Two screw handles lock the height of a shooting rest. Each is a long steel stem, twisted like a screwdriver, and needs something for the hand at its outer end.

Requirements:
- Stem 9.5 mm in diameter. Its outer end is at least 146 mm from the column's axis.
- A hand wheel of 74 mm radius turns about the same axis, with its lowest face only 8.5 mm above the stem's centre line. The grip may therefore reach back no more than 70 mm from the stem's end.
- Twisting torque 2 N m, by a cold or damp hand.
- Must never turn or pull off the stem.
- Used outdoors, with oil about.
- 2,000 a year.

Two newton metres by wrist alone calls for a full grip, so I make it 35 mm across at the waist and 62 mm long. It covers the last 54 mm of the stem, which keeps it well clear of the wheel, and closes over the stem's end with 8 mm of material.

Phenolic moulded straight over a knurled stem gives a joint that cannot work loose, and oil does not harm it. The shape follows the mould. It is widest 41 mm from the inner end, where the halves part, and tapers to a 22 mm neck one way and a 29 mm end the other. Both tapers are over 9 degrees, easing to about 2 degrees close to the parting, so it releases easily. The neck still has 6 mm of wall round the stem. The outer rim is rounded by 2.5 mm for the palm.

The model, in CadQuery:

```python
"""Lock grip."""

import cadquery as cq

INCH = 25.4
UNC_3_8 = (9.525, INCH / 16)
STEM_L = 142
DOG_D = 6
DOG_L = 5.5
GRIP_AT = 88
GRIP_L, GRIP_D, GRIP_NECK_D, GRIP_END_D, GRIP_WAIST = 62, 35, 22, 29, 41


def half_section(*points):
    """A turned piece's section from its (radius, z) corners."""
    return cq.Workplane("XZ").polyline(points).close()


R38 = UNC_3_8[0] / 2


def make_turned(profile):
    """A solid of revolution from its outline, given from the lower end to the upper."""
    section = half_section((0, profile[0][1]), *profile, (0, profile[-1][1]))
    return section.revolve(360, (0, 0), (0, 1))


STEM_PROFILE = [(DOG_D / 2 - 0.3, 0), (DOG_D / 2, 0.3), (DOG_D / 2, DOG_L), (R38 - 1, DOG_L), (R38, DOG_L + 1), (R38, STEM_L - 0.5), (R38 - 0.5, STEM_L)]


def make_lock_stem():
    return make_turned(STEM_PROFILE)


grip = (
    make_turned([(GRIP_NECK_D / 2, 0), (GRIP_D / 2, GRIP_WAIST - 3), (GRIP_D / 2 + 0.1, GRIP_WAIST), (GRIP_D / 2, GRIP_WAIST + 3), (GRIP_END_D / 2, GRIP_L)])
    .faces(">Z").edges().fillet(2.5)
    .faces("<Z").edges().fillet(1)
    .cut(make_lock_stem().translate((0, 0, -GRIP_AT)))
)

result = grip
```
